On top of a vacuum pump, the user turns a small air valve by hand, often with oily fingers. This is the valve's knob, fixed for good to a brass spindle.

Heights are measured from the face on which the valve's spring stands, with the valve shut:
- The spindle's knurled end is 10 mm across and runs from 10 to 22 mm. Below it is a shoulder 15.9 mm across.
- The spring surrounds the spindle, 22 mm outside and 18.4 mm inside. It pushes the knob up and needs a flat stop at 22 mm.
- The housing around the spring rises up to 1 mm. The knob must not rub on it.
- The knob turns three times and rises 3 mm.
- Worst torque: 3 N m.
- Nothing else stands within 40 mm of the axis.

Rooms are at 12 to 40 °C, and the housing below is warm. 3,000 knobs a year.

Oily fingers have to turn this knob, so it is 43 mm across with six broad ribs that reach 46 mm. At 3 N m the hand pushes on the rim with 3 / 0.023 = 130 N.

It is injection moulded in PA6-GF30 straight round the spindle's knurled end. That needs no screw that could work loose, and no glue. The hub grips 12 mm of a 10 mm knurl, and the torque shears it at 3,000 / (377 × 5) = 1.6 MPa, which is little for this plastic.

The knob is a hollow cup with a side wall of about 2 mm, and the spring stands inside. The hub is at most 16.5 mm across and leaves almost 1 mm all round inside the spring. The underside of the 2.5 mm top is the spring's stop.

The lower edge is 2.5 mm above the spring's face when shut, so it clears the housing by at least 1.5 mm. A shallow ring and two notches mark the top.

The model, in OpenSCAD:

```openscad
/* Ballast knob. Moulded over the spindle's knurl.
   z = 0 is the knob's lower edge, 2.5 mm above the spring's face with the valve shut. */

$fn = 96;
eps = 0.01;

DRAFT = 0.5;
KNOB_D = 43;
KNOB_RIB_D = 46;
KNOB_H = 22;
KNOB_WALL = 2.5;
KNOB_RIBS = 6;
KNOB_RIB_W = 12;
KNURL_D = 10;
KNURL_L = 12;

RIB_H = KNOB_H - 1.5;
RIB_TAPER = RIB_H * tan(DRAFT);
FLOOR = KNOB_H - KNOB_WALL;

// Section of a cone on both sides of its axis, carried on below z = 0
module cone_section(r1, r2, h) {
    low = 2 * r1 - r2;
    polygon([[-low, -h], [low, -h], [r2, h], [-r2, h]]);
}

module round_corners(r) {
    offset(r = r) offset(delta = -r) children();
}

// Turns the part of a section above z = low
module turn(low = 0) {
    rotate_extrude()
        intersection() {
            children();
            translate([0, low]) square([KNOB_D, KNOB_H + 1]);
        }
}

module ribs() {
    intersection() {
        cylinder(r1 = KNOB_RIB_D / 2, r2 = KNOB_RIB_D / 2 - RIB_TAPER, h = RIB_H);
        for (i = [0 : KNOB_RIBS - 1])
            rotate(i * 360 / KNOB_RIBS)
                translate([KNOB_D / 2 - 3, 0, 0])
                    rotate([90, 0, 90])
                        linear_extrude(6)
                            polygon([
                                [-KNOB_RIB_W / 2, 0],
                                [KNOB_RIB_W / 2, 0],
                                [KNOB_RIB_W / 2 - RIB_TAPER, RIB_H],
                                [-KNOB_RIB_W / 2 + RIB_TAPER, RIB_H]
                            ]);
    }
}

module hub_section() {
    polygon([
        [-8.1, FLOOR - KNURL_L], [8.1, FLOOR - KNURL_L],
        [8.25, FLOOR], [8.25, FLOOR + eps],
        [-8.25, FLOOR + eps], [-8.25, FLOOR]
    ]);
}

// The hollow round the hub
module hollow() {
    turn(-eps)
        round_corners(0.7)
            difference() {
                cone_section(KNOB_D / 2 - 2, KNOB_D / 2 - 2.4, FLOOR);
                hub_section();
            }
}

// Bore for the spindle's knurled end
module knurl_bore() {
    rotate_extrude()
        polygon([
            [0, FLOOR - KNURL_L - eps],
            [KNURL_D / 2, FLOOR - KNURL_L - eps],
            [KNURL_D / 2, FLOOR - 0.5],
            [KNURL_D / 2 - 0.5, FLOOR],
            [0, FLOOR]
        ]);
}

// ring and two notches in the top
module top_mark() {
    translate([0, 0, KNOB_H - 0.4])
        linear_extrude(0.4 + eps) {
            difference() {
                circle(17.8);
                circle(17);
            }
            for (a = [55, 235])
                rotate(a) translate([17, 0]) square([1.4, 5], center = true);
        }
}

difference() {
    union() {
        ribs();
        turn() round_corners(0.8) cone_section(KNOB_D / 2, KNOB_D / 2 - 0.2, KNOB_H);
    }
    hollow();
    top_mark();
    knurl_bore();
}
```
